- A technician pulls an 800 W power module out of its bay by this part, with two fingers: 100 N at the grip, margin 1.5.
- Datum: on the module's front face, midway between two steel lugs; x across, y forwards.
- Lugs: 0.8 thick, 8.4 high, standing 7 forwards; outer faces at x ±21.0, each with a 2.7 hole at y 4.2. They are upright and parallel. Each takes a 2.5 x 6 thread-forming screw from outside.
- The front face between the lugs is a fan outlet; air at up to 55 °C must pass. Round the left lug the face is cut away, 10.4 high, and from x -19.4 outwards it bends back.
- Room: 22.1 to the left, 22.4 to the right, 32 forwards.
- It must not fold or tilt. Flame rating V0.
- Yearly need: 200,000.

Two fingers need an opening, and the fan needs the same space clear, so the handle is a plain bow: 44 wide, reaching 28.5, with 32.4 x 20.5 inside. It is moulded in PA6 with 30 % glass, V0.

The bar is 8 x 5, cored from below in the grip to a 1.6 web, 1.2 under its three grooves, and 1.2 walls, so that it cools evenly. With 100 N at mid-span the moment is 100 x 38.2 / 4 = 955 N·mm; on about 40 mm³ that is 24 MPa, far below the material's strength.

The feet are 12 high. The right one meets the panel above and below its screw; the left one hardly touches it, as the panel is cut away round that lug and bends back beside it. Each lug lies in a seat in the foot's outer side, with 0.1 play above and below. The seats stop tilting within 2° (0.2 of play over 6 of lug), so the screws are loaded mainly in shear; the bending bow adds a small pull along them.

The screws reach from x 21.0 to 15.0. Plain feet, whose inner sides are at 16.2, would leave 1.2 of thread in the opening, where a finger can meet it. So a boss 4.6 square stands 1.8 out of each foot's inner side, and the screw's tip stays 0.6 inside its hole. The bosses leave 28.8 between them, but end 6.5 from the front face, so the 14 next to the bar keeps its full width. Together they cover 17 mm² more of the fan's outlet.

The mould parts on the middle plane, with 1° of draft on the bow's outside and the bosses, and 0.6° on the feet. The pockets and the core under the grip, 1.7 and 3.4 deep, would drag on the steel with straight walls, so they have 1° too. This narrows the core's inner end by 0.06 a side, and takes nothing from the walls at its mouth. A slide at each side forms the lug's seat and the 2.1 pilot hole.

The model, in FreeCAD:

```python
"""Handle. The module's front face is y = 0; forwards is -y here, where the brief has +y, and z is up."""

import math

import FreeCAD as App
import Part
from FreeCAD import Vector

WIDTH = 68
T = 0.8
SIDE = WIDTH / 2
INNER = SIDE - T
FAN_X = -12.2
HANDLE_W = 44
HANDLE_REACH = 28.5
HANDLE_T = 5
ARM_W = 5.8
BAR_W = 8
HANDLE_CHAMFER = 3
FOOT_L, FOOT_H, FOOT_FLAT = 8.2, 12, 2.8
POCKET_WALL, POCKET_DEPTH, GRIP_W = 1.2, 1.7, 21
POCKET_R = 0.4
EAR_L = 7
EAR_H = 8.4
EAR_SCREW_Y = -4.2
EAR_PILOT = 2.1
BOSS_W, BOSS_L = 4.6, 1.8  # the 2.5 x 6 screws end 1.2 beyond the feet
EAR_X = INNER + FAN_X  # the lugs' outer faces, from the middle between them

ORIGIN, X, Z = Vector(0, 0, 0), Vector(1, 0, 0), Vector(0, 0, 1)


def rectangle(x, y, length, width):
    """Corners of a rectangle centred on x, y."""
    a, b = length / 2, width / 2
    return [Vector(x - a, y - b, 0), Vector(x + a, y - b, 0), Vector(x + a, y + b, 0), Vector(x - a, y + b, 0)]


def inward(corners):
    """Inward normals of the sides; corners run anticlockwise."""
    return [Z.cross(b - a).normalize() for a, b in zip(corners, corners[1:] + corners[:1])]


def inset(corners, distance):
    """Corners of the polygon with its sides moved inwards."""
    n = inward(corners)
    return [
        c + (n[i - 1] + n[i]) * (distance / (1 + n[i - 1].dot(n[i])))
        for i, c in enumerate(corners)
    ]


def tapered(corners, z, height, taper):
    """Prism on a convex polygon, narrowing upwards from z."""
    lower = [p + Z * z for p in corners]
    upper = [p + Z * (z + height) for p in inset(corners, height * math.tan(math.radians(taper)))]
    outlines = [lower, upper]
    for i in range(len(corners)):
        outlines.append([lower[i - 1], lower[i], upper[i], upper[i - 1]])
    faces = [Part.Face(Part.makePolygon(points + points[:1])) for points in outlines]
    return Part.Solid(Part.Shell(faces))


def both_ways(shape, normal=Z):
    """The shape and its reflection in the plane through the origin."""
    return shape.fuse(shape.mirror(ORIGIN, normal)).removeSplitter()


def pocket(corners, z, depth, taper=1):
    """Pocket with rounded corners, narrowing from its mouth at z to its floor at z + depth."""
    n = inward(corners)
    centres = inset(corners, POCKET_R)
    floor_r = POCKET_R - abs(depth) * math.tan(math.radians(taper))
    faces, rims = [], []
    for radius, level in ((POCKET_R, z), (floor_r, z + depth)):
        # start, middle and end of each corner's arc
        rim = [
            [c + Z * level - v * radius for v in (n[i - 1], (n[i - 1] + n[i]).normalize(), n[i])]
            for i, c in enumerate(centres)
        ]
        edges = []
        for i, (start, middle, end) in enumerate(rim):
            edges.append(Part.LineSegment(rim[i - 1][2], start).toShape())
            edges.append(Part.Arc(start, middle, end).toShape())
        faces.append(Part.Face(Part.Wire(edges)))
        rims.append(rim)
    mouth, floor = rims
    for i, c in enumerate(centres):
        slant = Part.LineSegment(mouth[i][0], floor[i][0]).toShape()
        faces.append(slant.revolve(c, Z, math.degrees(n[i - 1].getAngle(n[i]))))
        side = [mouth[i - 1][2], mouth[i][0], floor[i][0], floor[i - 1][2], mouth[i - 1][2]]
        faces.append(Part.Face(Part.makePolygon(side)))
    return Part.Solid(Part.Shell(faces))


out, inside, bar = HANDLE_W / 2, HANDLE_W / 2 - ARM_W, BAR_W - HANDLE_REACH
knee = HANDLE_CHAMFER - HANDLE_REACH
half = [(out - HANDLE_CHAMFER, -HANDLE_REACH), (out, knee), (out, -1)]
outline = [Vector(x, y, 0) for x, y in half + [(-x, y) for x, y in reversed(half)]]
top = HANDLE_T / 2
lean = top * math.tan(math.radians(1))

# the opening between the arms widens away from z = 0, round its corners
across = Part.Face(Part.makePolygon([
    Vector(0, bar, 0),
    Vector(inside, bar, 0),
    Vector(inside + lean, bar, top),
    Vector(0, bar, top),
    Vector(0, bar, 0),
])).extrude(Vector(0, -bar, 0))
along = Part.Face(Part.makePolygon([
    Vector(0, bar, 0),
    Vector(0, 0, 0),
    Vector(0, 0, top),
    Vector(0, bar - lean, top),
    Vector(0, bar, 0),
])).extrude(Vector(inside, 0, 0))
corner = Part.makeCone(0, lean, top, Vector(inside, bar, 0), Z, 90)
corner = corner.rotated(Vector(inside, bar, 0), Z, -90)
opening = across.fuse([along, corner])

# a quarter of the handle, reflected to the other arm and then downwards
right = Part.makeBox(
    HANDLE_W, 2 * HANDLE_REACH, 2 * HANDLE_T,
    Vector(0, -2 * HANDLE_REACH, -HANDLE_T),
)
quarter = tapered(outline, 0, top, 1).common(right).cut(opening)
handle = both_ways(both_ways(quarter, X))
handle = handle.makeFillet(0.5, [
    e for e in handle.Edges
    if abs(e.CenterOfMass.z) > top - 0.01 and e.CenterOfMass.y < knee + 0.1
])

# square feet, seated on the panel
for x in (out - ARM_W / 2, ARM_W / 2 - out):
    foot = tapered(rectangle(x, -FOOT_L / 2, ARM_W, FOOT_L), 0, FOOT_H / 2, 0.6)
    handle = handle.fuse(both_ways(foot))
handle = handle.removeSplitter()
for side in (1, -1):
    slope = Part.makePolygon([
        Vector(-inside, 0, side * HANDLE_T / 2),
        Vector(inside, 0, side * HANDLE_T / 2),
        Vector(out - FOOT_FLAT, 0, side * FOOT_H / 2),
        Vector(FOOT_FLAT - out, 0, side * FOOT_H / 2),
        Vector(-inside, 0, side * HANDLE_T / 2),
    ])
    handle = handle.cut(Part.Face(slope).extrude(Vector(0, -FOOT_L, 0)))

# bosses that keep the screws' tips from the fingers
for x in (inside, -inside):
    boss = tapered(rectangle(x, EAR_SCREW_Y, 2 * BOSS_L, BOSS_W), 0, BOSS_W / 2, 1)
    handle = handle.fuse(both_ways(boss))
handle = handle.removeSplitter()

# seats of the lugs
seat_x = EAR_X - T + ARM_W / 2
for x in (seat_x, -seat_x):
    seat = Part.makeBox(
        ARM_W, EAR_L + 0.2, EAR_H + 0.2,
        Vector(x - ARM_W / 2, -(EAR_L + 0.2), -(EAR_H / 2 + 0.1)),
    )
    handle = handle.cut(seat)
pilots = Part.makeCylinder(EAR_PILOT / 2, 2 * HANDLE_W, Vector(-HANDLE_W, EAR_SCREW_Y, 0), X)
handle = handle.cut(pilots)

near, far = bar - POCKET_WALL, POCKET_WALL - HANDLE_REACH
# a diagonal rib parts the arm's pocket from the bar's
arm_pocket = [
    Vector(inside + POCKET_WALL, -FOOT_L - 1.5, 0),
    Vector(inside + POCKET_WALL, bar - 0.5, 0),
    Vector(out - POCKET_WALL, knee + 1, 0),
    Vector(out - POCKET_WALL, -FOOT_L - 1.5, 0),
]
bar_pocket = [
    Vector(GRIP_W / 2 + POCKET_WALL, far, 0),
    Vector(out - HANDLE_CHAMFER - 0.5, far, 0),
    Vector(out - 2, knee - 0.3, 0),
    Vector(inside - 0.2, near, 0),
    Vector(GRIP_W / 2 + POCKET_WALL, near, 0),
]
above = [pocket(corners, HANDLE_T / 2, -POCKET_DEPTH) for corners in (arm_pocket, bar_pocket)]
# the arms are whole underneath
below = [pocket(bar_pocket, -HANDLE_T / 2, POCKET_DEPTH)]
for tool in above + below:
    handle = handle.cut(tool).cut(tool.mirror(ORIGIN, X))

# cores the grip from below
core = tapered(rectangle(0, bar - BAR_W / 2, GRIP_W, near - far), -HANDLE_T / 2, HANDLE_T - 1.6, 1)
handle = handle.cut(core)
for y in (-2.2, 0, 2.2):
    groove = Part.makeBox(
        GRIP_W, 1.2, 0.8,
        Vector(-GRIP_W / 2, bar - BAR_W / 2 + y - 0.6, HANDLE_T / 2 - 0.4),
    )
    handle = handle.cut(groove)

result = handle.removeSplitter()
Part.show(result)
```
